Three shafts on our milling machine, two in the knee and one in the saddle, each need a thrust housing at the front. They are turned by hand and by the power feed. One design must serve all three.

Distances are from the casting's front face, which has a 47 mm bore at least 22 mm deep. The shaft is 20 mm across, between a shoulder 21 mm behind the face and a nut 21 mm in front of it. Two axial ball bearings of 20 x 35 x 10 mm, one against the shoulder and one against the nut, hold it both ways. The housing also guides the shaft radially.

The worst thrust is an estimated 22.1 kN either way, on the cross feed screw. A 74 mm dial turns 21 mm in front of the face and needs a fixed mark on top. Neighbours leave a 90 mm circle free. Coolant reaches it. Make 600 a year.

Between shoulder and nut there are 42 mm, and the bearings take 20, so a 22 mm web separates them. Each bearing lies in a pocket 35 mm across and 9 mm deep. It stands out by 1 mm, so neither shoulder nor nut rubs on the housing. The thrust shears the web with 22.1 kN / (3.14 x 35 x 22 mm²) = 9 MPa.

That is little for cast iron, which also lets the 20.05 mm bore serve as the shaft's plain bearing. I turn the part from continuous-cast bar.

A 46.95 mm spigot centres it in the casting. The flange is 84 mm across and 20 mm thick, with three M6 screws on a 66 mm circle. If the thrust pulls forward, each sees 22.1 kN / 3 / 20.1 mm² = 367 MPa, so I use class 8.8. Their heads are sunk 7 mm, clear of the dial. The mark is a line engraved in the rim, running up to the front edge beside the dial.

Coolant can pass the 1 mm gap between flange and dial, and with nothing in its way it would reach the front bearing. So a rubber V-ring for a 38 mm shaft sits in a groove round the front pocket, and its lip rubs on the flat back of the hub that carries the dial. The groove is 38 mm across inside, 51 mm outside and 5 mm deep; with the gap, that gives the ring the 6 mm of width it is made for. A 1.5 mm rim is left round the pocket, and 2 mm of iron before the recesses of the screw heads. The pocket is still packed with water-resistant grease at assembly, and again at each service.

The part in FreeCAD (millimetres):

```python
"""Shaft flange. z = 0 is the casting's front face, z runs forward out of it, and +y is up on the machine."""

import math
import FreeCAD as App
import Part
from FreeCAD import Vector


def polar(radius, angle):
    return radius * math.cos(math.radians(angle)), radius * math.sin(math.radians(angle))


def circle(d, count, start=0):
    return [polar(d / 2, start + 360 * k / count) for k in range(count)]


CLEAR = {3: 3.4, 4: 4.5, 5: 5.5, 6: 6.6, 8: 9, 10: 11, 12: 13.5, 16: 17.5, 20: 22}
CAP_HEAD = {3: 5.5, 4: 7, 5: 8.5, 6: 10, 8: 13, 10: 16, 12: 18, 16: 24}  # ISO 4762
RUN = 0.05
FLANGE_HOLES = circle(66, 3, 30)


def stepped(start, *steps, edge=0):
    """A shaft or bore from start, in steps of (diameter, up to z); a shaft is chamfered at both ends."""
    cylinders, z = [], start
    for d, end in steps:
        cylinders.append(Part.makeCylinder(d / 2, end - z, Vector(0, 0, z)))
        z = end
    solid = cylinders[0].multiFuse(cylinders[1:]).removeSplitter()
    if edge:
        rims = [e for e in solid.Edges if isinstance(e.Curve, Part.Circle)
                and min(abs(e.CenterOfMass.z - start), abs(e.CenterOfMass.z - z)) < 1e-5]
        solid = solid.makeChamfer(edge, rims)
    return solid


def drilled(holes, d, thick, sink):
    """Clearance holes through a flange from z = 0 to thick, counterbored by sink."""
    hole = stepped(0, (CLEAR[d], thick - sink), (CAP_HEAD[d] + 1 + (d > 6), thick))
    return [hole.translated(Vector(u, v, 0)) for u, v in holes]


def engraved_line(radius):
    """The section of a vee, 0.3 deep, in a round face."""
    return [(radius - 0.3, 0), (radius + 0.2, -0.5), (radius + 0.2, 0.5)]


flange = stepped(-20, (47 - RUN, 0), (84, 20), edge=1)
flange = flange.cut(stepped(-20, (35, -11), (20 + RUN, 11), (35, 20)))
flange = flange.cut(drilled(FLANGE_HOLES, 6, 20, 7))

# groove for the V-ring that keeps coolant out of the front bearing
groove = Part.makeCylinder(51 / 2, 5, Vector(0, 0, 15)).cut(Part.makeCylinder(38 / 2, 5, Vector(0, 0, 15)))
flange = flange.cut(groove)

# index line
corners = [Vector(u, v, 10) for u, v in engraved_line(42)]
vee = Part.Face(Part.makePolygon(corners + corners[:1])).extrude(Vector(0, 0, 10))
flange = flange.cut(vee.rotated(Vector(0, 0, 0), Vector(0, 0, 1), 90))

result = flange.removeSplitter()
Part.show(result)
```
